Inner half of a toy robot's right shin and foot, carrying up to 4.5 N. Positions are (back, up) in mm from the floor under the knee; depth counts inward from the foot's mid-plane. The outer half meets yours at depth 0 up to 63 high, and at 5 above 79.

Fixed in the outer half:
- 2 mm pins: knee (0, 102), ending 23 deep; link (16, 98.5), 15 deep; toe roller (-44, 7), 13 deep.
- A 4 mm peg, 6 long, at (-14, 86).
- 4.6 posts for 2.3 screws, ending -5, 1 and -7 deep, at (-52.5, 18.5), (25, 69), (33.5, 31).

Between the halves:
- Thigh to 17 deep, link to 11.5, both swinging 15° either way; 14 mm roller to 5.5. From 106.6 up the thigh swells to 28 deep, round a 21 mm recess about the knee pin.
- Gearbox to 10.9 deep, with 3 mm pegs at (-11.5, 52) and (1, 9.8), which stand on 1.5 mm lugs and end 4.5 deep.
- 24 mm wheel at (24, 12), 11.8 to 18.8 deep.

A 25 mm trim cap sits at (8, 47.5), its base 26.3 deep. Stay within 45. 100,000 a year.

Three pins, one peg and three screws cannot all locate a moulding that shrinks. Only two of them do. The knee pin has a close 2.05 mm seat and holds the half in place. The roller's pin stands in a slot of the same width, 0.5 mm longer and pointing at the knee, and only stops it from turning. The link pin has 0.2 mm of room and the screw posts 0.4 mm.

The knee pin stands 5.8 mm deep. The peg under it has a socket tied to the front wall by a rib, so the halves cannot shear when the leg is bent sideways.

Shin and foot are one ABS moulding with 1.2 mm walls, 0.9 mm in the middle of the sole, drawn inward. The sole lies 3 mm up and is open under wheel and roller. The openings have 3° of draft, because the two halves of the mould shut on each other there.

The panel on the toe is sunk 0.25 mm from the front, across the draw. Square inner and lower edges would catch the mould by about 0.3 mm. So both edges run out along the draw, with 1.5° of draft, until the panel's floor meets the skin. That takes up to about 1.2 mm.

Skids at toe and heel clear the floor by 1.2 mm and catch the toy if it tips. The trim cap has a round recess with a ledge.

The model, in CadQuery:

```python
"""Shin inner right."""

import math
import cadquery as cq

INNER = 1
C = "curve"


def polar(at, radius, angle):
    return at[0] + radius * math.cos(math.radians(angle)), at[1] + radius * math.sin(math.radians(angle))


def box(x0, x1, y0, y1):
    return (x0, y0), (x1, y0), (x1, y1), (x0, y1)


WALL = 1.2
RIB = 0.9
DRAFT, SKIN_DRAFT, BOSS_DRAFT, RIB_DRAFT, SHUT_DRAFT = 1.0, 1.5, 0.6, 0.5, 3.0  # the last where the mould's halves shut on each other
PLAY = 0.25
FIT = 0.15
SNUG = 0.1
PILOT_FIT = 0.05
NEAR_ROOM, FAR_ROOM, SLOT_PLAY = 0.2, 0.4, 0.5  # one pin and one slot locate two halves; their other pins and posts have room for the scatter of the shrinkage
RELIEF, ETCH, LEAD_IN, TALL = 0.8, 0.25, 0.3, 45
CLEAR_D, POST_D, WELL_D, WELL_BOSS_D, SPIGOT, WELL_FLOOR = 2.6, 4.6, 4.8, 6.8, 1.0, 1.4
DOWEL_D = 4
PIN_CORE_D = 1.6
CORE_REACH = 10.5
LUG_T = 1.5
KNEE_Z = 102
THIGH_X = 43
FOOT_X = 50
LINK_Y, LINK_DROP = 16, 3.5
LINK_W = 9
KNEE_PIN_D = 2
KNEE_PIN_L = 32
LINK_PIN_L = 16
TONGUE_Z = 10
SEAM_JOG, SEAM_BEND = 5, (63, 79)
SHIN = ((26, -24, 36, 33, 27, 2.7), (38, -26, 38, 35, 28.3, 2.7), (50, -26, 37.5, 35, 28, 2.7), (60, -25, 35, 31.7, 27.3, 2.7), (70, -23, 31.5, 25.5, 26.3, 2.7), (80, -21, 27.5, 18.7, 25.5, 2.7),
        (91, -19.3, 24.5, 13.4, 24.7, 2.8), (98, -19.8, 24.5, 13, 24.5, 2.9), (KNEE_Z, -18.5, 23.7, 12, 23.5, 3))
SOLE_Z = 3
FOOT = ((SOLE_Z, -58, 42.5, 36.5, 30.5, 3.2), (6, -61, 44.5, 38.7, 32.7, 3.2), (14, -62, 45, 39.5, 33.5, 3.2), (24, -59.5, 44, 38.8, 32.7, 3.1), (33, -53.5, 41.5, 37, 30.4, 2.9),
        (40, -45.5, 35, 33, 26.5, 2.6), (49, -35, 24, 23, 19, 2.2), (58, -23, 10, 9, 8, 2))
FOOT_BAND = ((-60, 35), (-50, 33.5), (-38, 27, C), (-25, 21), (25, 19.5), (38, 18.5), (41, 21), (52, 21), (52, 28), (25, 28.5), (-22, 29.5), (-35, 34.5), (-40, 39.7), (-60, 40.5))
INSTEP_RIB, INSTEP_RIB_Z, INSTEP_BLEND = box(-44, -20, 42, 56.5), 7, 8
ARCH, ARCH_Z = box(-35, 11, SOLE_Z + 0.9, SOLE_Z + 3), 26  # the sole is thinner where it carries nothing
TOE_PANEL = (3, 22), (21, 29), (22, 20), (12, 17.5), (9.5, 22)
SKIDS, SKID_W, SKID_Z = ((-57.3, -53.8, -52, -51.3), (35.6, 38, 40, 42.2)), 9, 1.2  # root, both ends of the flat, root; the heel's keeps it from toppling back
CALF_COLLAR, CALF_COLLAR_HIGH = ((11.5, 101.2), (12.5, 98.5), (19, 95.3, C), (27, 93.6), (27, 101.2)), 0.6
KNEE_CAP_D, KNEE_CAP_ENDS, CAP_NOTCHES = 20, (16.3, 31.5), 12
ANKLE_AT = (8, 47.5)
ANKLE_D = 25
ANKLE_SEATS = (31.8, 26.3)
ANKLE_LEDGE = 1.5
FOOT_SCREWS = ((-52.5, 18.5), 6), ((25, 69), 0), ((33.5, 31), 8)  # each with how far its joint lies beyond the seam
SHIN_DOWEL, SHIN_TIE = (-14, 86), 10
TYRE_D = 24
WHEEL_W = 7
WHEEL_Z = 11.8
AXLE_AT = 24, TYRE_D / 2
SHAFT_D = 2
END_PLAY = 0.2
CASE_DOWELS = ((-11.5, 52), (1, 9.8))
CASE_DOWEL_D = 3
ROLLER_D, ROLLER_W, ROLLER_HUB_L, ROLLER_Y, ROLLER_PIN_L = 14, 12, 10.4, -44, 26  # the hub lies inside the rim, whose side takes the gate


def group(shapes):
    """These shapes on one stack, to be cut or joined together."""
    return cq.Workplane().newObject(list(shapes))


def outline(points, z=0, grow=0):
    """The closed wire through these points at height z, moved outward by grow."""
    flat = [cq.Vector(p[0], p[1], z) for p in points]
    turn = math.copysign(1, sum(a.x * b.y - b.x * a.y for a, b in zip(flat, flat[1:] + flat[:1])))
    moved = []
    for before, here, after in zip(flat[-1:] + flat, flat, flat[1:] + flat[:1]):
        a, b = (cq.Vector(d.y, -d.x, 0).normalized() * turn for d in (here - before, after - here))
        moved.append(here + (a + b) * (grow / max(1 + a.dot(b), 0.3)))
    corners = [k for k, p in enumerate(points) if C not in p]
    edges = []
    for first, last in zip(corners, corners[1:] + [corners[0] + len(points)]):
        run = [moved[k % len(points)] for k in range(first, last + 1)]
        edges.append(cq.Edge.makeLine(*run) if len(run) == 2 else cq.Edge.makeSpline(run))
    return cq.Wire.assembleEdges(edges)


def prism(points, z0=0, z1=TALL, grow=0, draft=DRAFT, level=None):
    """An outline drawn from z0 to z1. It has its size at level, and narrows upward by draft."""
    lean = lambda z: grow - (z - (z0 if level is None else level)) * math.tan(math.radians(draft))
    return cq.Solid.makeLoft([outline(points, z, lean(z)) for z in (z0, z1)], True)


def turned(profile, at=(0, 0)):
    """A profile of (radius, z), revolved about the upright through at."""
    return cq.Workplane("XZ").polyline(profile).close().revolve(360, (0, 0), (0, 1)).translate((*at, 0)).val()


def peg(at, d, z0, z1=TALL, draft=0):
    """A round pin or hole, d across at z0, that narrows upward by draft."""
    return turned(((0, z0), (d / 2, z0), (d / 2 - (z1 - z0) * math.tan(math.radians(draft)), z1), (0, z1)), at)


def rib(a, b, tip=0, thick=RIB):
    """A rib from a to b that hangs from the wall down to tip."""
    across = math.degrees(math.atan2(b[1] - a[1], b[0] - a[0])) + 90
    return prism([polar(p, way * thick / 2, across) for p, way in ((a, 1), (b, 1), (b, -1), (a, -1))], tip, draft=-RIB_DRAFT)


def interval(values, v):
    """The index of the last of these rising values that is not above v."""
    return sum(u <= v for u in values) - 1


def running(steps):
    """The running total of these steps, from 0."""
    run = [0]
    for step in steps:
        run.append(run[-1] + step)
    return run


def glide(rows, column):
    """One column of the rows as a smooth function of the height, which never overshoots them."""
    ys, vs = [r[0] for r in rows], [r[column] for r in rows]
    rates = [(v - u) / (b - a) for a, b, u, v in zip(ys, ys[1:], vs, vs[1:])]
    slopes = [rates[0], *(2 * p * q / (p + q) if p * q > 0 else 0 for p, q in zip(rates, rates[1:])), rates[-1]]

    def value(y):
        k = min(max(interval(ys, y), 0), len(ys) - 2)
        h = ys[k + 1] - ys[k]
        t = min(max((y - ys[k]) / h, 0), 1)
        return (1 + 2 * t) * (1 - t) ** 2 * vs[k] + t * (1 - t) ** 2 * h * slopes[k] + t * t * (3 - 2 * t) * vs[k + 1] + t * t * (t - 1) * h * slopes[k + 1]
    return value


def section(y, x0, x1, base, top, n, tilt):
    """Half a superellipse over the line x0 to x1, with draft on its flanks, in a plane that leans by tilt."""
    half, high = (x1 - x0) / 2, top - base
    lean = math.tan(math.radians(SKIN_DRAFT)) * high
    spot = lambda across, rise: cq.Vector(x0 + half + (half - lean * rise) * across, y - tilt * (base + high * rise), base + high * rise)
    turns = [k * math.pi / 120 for k in range(1, 120)]
    fine = [spot(1, 0), *(spot(math.copysign(abs(math.cos(t)) ** (2 / n), math.cos(t)), math.sin(t) ** (2 / n)) for t in turns), spot(-1, 0)]
    run = running((b - a).Length for a, b in zip(fine, fine[1:]))
    points = [fine[0]]
    for k in range(1, 12):
        s = run[-1] * k / 12
        i = interval(run, s)
        points.append(fine[i] + (fine[i + 1] - fine[i]) * ((s - run[i]) / (run[i + 1] - run[i])))
    points.append(fine[-1])
    ways = [cq.Vector(-lean, -way * tilt * high, way * high).normalized() * (run[-1] / 12) for way in (1, -1)]
    skin = cq.Edge.makeSpline(points, tangents=ways, parameters=[float(k) for k in range(13)], scale=False)
    return cq.Wire.assembleEdges([skin, cq.Edge.makeLine(points[-1], points[0])])


def under(jog=0, drop=0):
    """All that lies under a parting; the shin's steps aside by jog above the ankle."""
    low, high = SEAM_BEND
    line = ((-50, 0), (low, 0), (high, jog), (350, jog)) if jog else ((-50, 0), (350, 0))
    points = [*((y, z - drop) for y, z in line), (350, -60), (-50, -60)]
    return cq.Workplane("YZ", origin=(-150, 0, 0)).polyline(points).close().extrude(300).val()


def body(rows, grow=0, jog=0):
    """One half of a sculpted body, lofted through its rows. With grow its skin lies so much further out; a room (grow < 0) reaches past the parting."""
    left, right, deep, full = (glide(rows, k) for k in (1, 2, 3 + INNER, 5))
    y0, y1 = rows[0][0] - grow, rows[-1][0] + grow
    ring = [(grow * math.sin(a), grow * math.cos(a)) for a in (math.radians(k) for k in range(-80, 81, 5))]
    offset = lambda f, y: (max if grow > 0 else min)(f(y + along) + out for along, out in ring)
    fine = [(y, -offset(lambda v: -left(v), y), offset(right, y), offset(deep, y)) for y in (y0 + (y1 - y0) * k / 200 for k in range(201))]
    run = running(math.hypot(b[0] - a[0], max(abs(v - u) for u, v in zip(a[1:], b[1:]))) for a, b in zip(fine, fine[1:]))
    seam = glide(((SEAM_BEND[0] - 9, 0), (SEAM_BEND[0] - 3, 0), (SEAM_BEND[1] + 3, jog), (SEAM_BEND[1] + 9, jog)), 1)
    count, wires = min(3 * len(rows) - 4, 18), []
    for k in range(count + 1):
        s = run[-1] * k / count
        i = min(interval(run, s), 199)
        y, x0, x1, top = (u + (v - u) * (s - run[i]) / (run[i + 1] - run[i]) for u, v in zip(fine[i], fine[i + 1]))
        wires.append(section(y, x0, x1, seam(y) - 1.2, top, full(y), math.tan(math.radians(DRAFT)) * (2 * k / count - 1)))
    return cq.Solid.makeLoft(wires).cut(under(jog, 0.4 * (grow < 0))).clean().Solids()[0]


def ceiling(room, at):
    """How high the room is above a point of the parting."""
    upright = cq.Edge.makeLine(cq.Vector(*at, -60), cq.Vector(*at, 60))
    return max(v.Z for v in upright.intersect(room.val()).Vertices())


def cored_post(room, at, tip, d, core, seat=0, end=TALL):
    """A drafted post from the wall down to tip, cored from there to the wall, with a lead-in inside and out. A pin's seat is parallel for so deep, and a thinner core goes on behind it."""
    slope, start, wide = math.tan(math.radians(BOSS_DRAFT)), tip + seat, PIN_CORE_D if seat else core
    end = min(ceiling(room, at) + wide, start + CORE_REACH * wide, end)
    step = ((wide / 2, start), (core / 2, start)) if seat else ()
    return turned(((0, end), (wide / 2 - (end - start) * slope, end), *step, (core / 2, tip + LEAD_IN), (core / 2 + 0.15, tip), (d / 2 - 0.15, tip), (d / 2, tip + LEAD_IN),
                   (d / 2 + (TALL - tip - LEAD_IN) * slope, TALL), (0, TALL)), at)


def well_boss(at, tip=0):
    """The boss under a screw's head; the other half's post enters its end."""
    seat = (POST_D + FAR_ROOM) / 2
    return turned(((0, tip + SPIGOT), (seat, tip + SPIGOT), (seat, tip + LEAD_IN), (seat + LEAD_IN, tip), (WELL_BOSS_D / 2, tip), (WELL_BOSS_D / 2 + (TALL - tip) * math.tan(math.radians(BOSS_DRAFT)), TALL), (0, TALL)), at)


def well(at, tip=0):
    """The sunk hole for that screw."""
    floor = tip + SPIGOT + WELL_FLOOR
    return turned(((0, tip), (CLEAR_D / 2, tip), (CLEAR_D / 2, floor), (WELL_D / 2, floor), (WELL_D / 2 + (TALL - floor) * math.tan(math.radians(BOSS_DRAFT)), TALL), (0, TALL)), at)


def slotted_seat(at, fellow, d, z0, z1):
    """A pin's seat with a lead-in, drawn out along the line to the round seat of its fellow: it only keeps two halves from turning."""
    angle = math.degrees(math.atan2(fellow[1] - at[1], fellow[0] - at[0]))
    return cq.Solid.makeLoft([cq.Workplane("XY", origin=(*at, z)).slot2D(SLOT_PLAY + wide, wide, angle).val()
                              for z, wide in ((z0, d + LEAD_IN), (z0 + LEAD_IN, d), (z1, d))], True)


KNEE = 0, KNEE_Z
LINK_FOOT = LINK_Y, KNEE_Z - LINK_DROP
ROLLER_AT = ROLLER_Y, ROLLER_D / 2


def cap_notches(at, d, end):
    """The ring of notches round a knee or ankle cap."""
    notch = prism(box(d / 2 - 0.6, d / 2 + 1, -1, 1), end - 4.5, end + 1, draft=-DRAFT)
    return [notch.moved(cq.Location((*at, 0), (0, 0, 1), (k + 0.5) * 360 / CAP_NOTCHES)) for k in range(CAP_NOTCHES)]


def cap_face(d, start, end):
    r = d / 2
    return (0, start), (r, start), (r - 0.2, end - 2.6), (r - 2, end - 0.3), (r - 3.6, end), (r - 4, end - 0.45), (r / 3, end - 0.45), (r / 3 - 0.3, end), (0, end)


def boot(grow, jog):
    """Shin and foot, blended into one."""
    shin, foot = body(SHIN, grow, jog), body(FOOT, grow)
    shape = shin.fuse(foot).clean().Solids()[0]
    skins = [part.Shells()[0] for part in (shin, foot)]

    def on_both(edge):
        middle = cq.Vertex.makeVertex(*edge.positionAt(0.5).toTuple())
        return all(skin.distance(middle) < 0.01 for skin in skins)

    crease = [edge for edge in shape.Edges() if edge.BoundingBox().zmax > SEAM_JOG and on_both(edge)]
    return shape.fillet(INSTEP_BLEND - grow, crease).Solids()[0]


jog, thigh = SEAM_JOG, FOOT_X - THIGH_X
cheek, end, seat = thigh + TONGUE_Z + END_PLAY, KNEE_CAP_ENDS[INNER], ANKLE_SEATS[INNER]
eye, hub_end = thigh + LINK_W / 2 + END_PLAY, ROLLER_HUB_L / 2 + END_PLAY

room = (
    cq.Workplane(obj=boot(-WALL, jog))
    .cut(prism(FOOT_BAND, -1, grow=WALL, draft=-DRAFT, level=0).cut(body(FOOT, -WALL - RELIEF)))
    .union(prism(ARCH, -0.4, ARCH_Z, level=0))
    .union(turned(((0, cheek - 1), (KNEE_CAP_D / 2 - WALL - 0.1, cheek - 1), (KNEE_CAP_D / 2 - WALL - 0.4, end - 3.2), (KNEE_CAP_D / 2 - 3, end - WALL - 0.4), (0, end - WALL - 0.4)), KNEE))
)

# The pins are pressed home in the outer half. The inner half slips over them: the knee pin locates it, and the roller's pin stands in a slot.
grips, slack = (PILOT_FIT, NEAR_ROOM, -NEAR_ROOM), END_PLAY
pins = (
    (KNEE, KNEE_PIN_D, RIB, cheek, thigh + KNEE_PIN_L / 2),
    (LINK_FOOT, KNEE_PIN_D, WALL, eye, thigh + LINK_PIN_L / 2),
    (ROLLER_AT, SHAFT_D, RIB + SNUG, hub_end, ROLLER_PIN_L / 2),
)
pin_posts = [cored_post(room, at, tip, d + 2 * wall + 0.4, d + grip, seat=pin_end + slack - tip, end=tip + CORE_REACH * d)
             for grip, (at, d, wall, tip, pin_end) in zip(grips, pins)]
inside = [
    *(well_boss(at, -meet) for at, meet in FOOT_SCREWS),
    *(cored_post(room, at, LUG_T + 0.05, CASE_DOWEL_D + 2 * RIB, CASE_DOWEL_D + FIT / 2) for at in CASE_DOWELS),
    *pin_posts,
    rib((ROLLER_Y, SOLE_Z + 0.5), (ROLLER_Y, ROLLER_D / 2 - 1.5), ROLLER_W / 2 + 1),
    rib(polar(KNEE, KNEE_PIN_D - 0.3, 90), polar(KNEE, KNEE_CAP_D / 2, 90), cheek + 0.5),
    rib(polar(LINK_FOOT, KNEE_PIN_D - 0.3, -90), polar(LINK_FOOT, 8, -90), eye + 0.5),
    peg(ANKLE_AT, ANKLE_D + 2 * WALL, seat - WALL, draft=-DRAFT),
]
# A dowel under the knee, tied to the front wall, keeps the halves from shearing when the leg is bent sideways.
inside += [
    cored_post(room, SHIN_DOWEL, jog, DOWEL_D + 2 * RIB + PLAY, DOWEL_D + PLAY),
    rib(polar(SHIN_DOWEL, POST_D / 2, 180), polar(SHIN_DOWEL, SHIN_TIE, 180), jog + LEAD_IN),
]

shin = (
    cq.Workplane(obj=boot(0, jog))
    .cut(prism(FOOT_BAND, -0.2, draft=-DRAFT, level=0).cut(body(FOOT, -RELIEF)))
    .union(group([
        body(FOOT, RELIEF).intersect(prism(INSTEP_RIB, 0, INSTEP_RIB_Z)),
        body(SHIN, CALF_COLLAR_HIGH, jog).intersect(prism(CALF_COLLAR, -2 * SEAM_JOG, level=jog)),
    ]))
)

panel = cq.Workplane("ZY", origin=(-45, 0, 0)).polyline(TOE_PANEL).close().extrude(30).cut(body(FOOT, -ETCH))
# The panel's edges that would catch the mould run out along the draw, until its floor meets the skin.
catching = [face for face in panel.faces().vals() if face.normalAt().z > 0.1]
panel = panel.union(group(cq.Solid.extrudeLinear(face, cq.Vector(0.08, 0, 3)) for face in catching))

shin = (
    shin.cut(panel)
    .union(cq.Workplane(obj=turned(cap_face(KNEE_CAP_D, cheek, end), KNEE)).cut(group(cap_notches(KNEE, KNEE_CAP_D, end))))
    .union(group(prism(tuple(zip(skid, (SOLE_Z + 0.6, SKID_Z, SKID_Z, SOLE_Z + 0.6))), 0, SKID_W) for skid in SKIDS))
)

# Core the piece out, and leave the bosses and ribs standing in the room.
shin = shin.cut(room.cut(group(inside)))
stubs = [f.intersect(under(jog)) for f in inside if f.BoundingBox().zmin < jog - 0.01]
shin = shin.union(group(stub for stub in stubs if stub.Solids()))

windows = (
    (box(-14.5, 11, KNEE_Z - 2.5, KNEE_Z + 1), cheek),
    (box(10, 22, KNEE_Z - 2.4, KNEE_Z + 1), eye),
    (box(AXLE_AT[0] - 11.1, AXLE_AT[0] + 10.5, 0, SOLE_Z + 2.5), WHEEL_Z + WHEEL_W + 1),
    (box(ROLLER_Y - 6.8, ROLLER_Y + 6.8, 0, SOLE_Z + 2.4), ROLLER_W / 2 + END_PLAY),
)
shin = (
    shin.cut(group(prism(window, -SEAM_JOG - 1, top, draft=SHUT_DRAFT, level=top) for window, top in windows))
    .cut(group([
        peg(ANKLE_AT, ANKLE_D + PLAY, seat, draft=-DRAFT),
        peg(ANKLE_AT, ANKLE_D - 2 * ANKLE_LEDGE, seat - 2, seat + 1, -DRAFT),
    ]))
    .cut(group([
        *(well(at, -meet) for at, meet in FOOT_SCREWS),
        slotted_seat(ROLLER_AT, KNEE, SHAFT_D + PILOT_FIT, hub_end, ROLLER_PIN_L / 2 + slack),
    ]))
)

result = shin
```
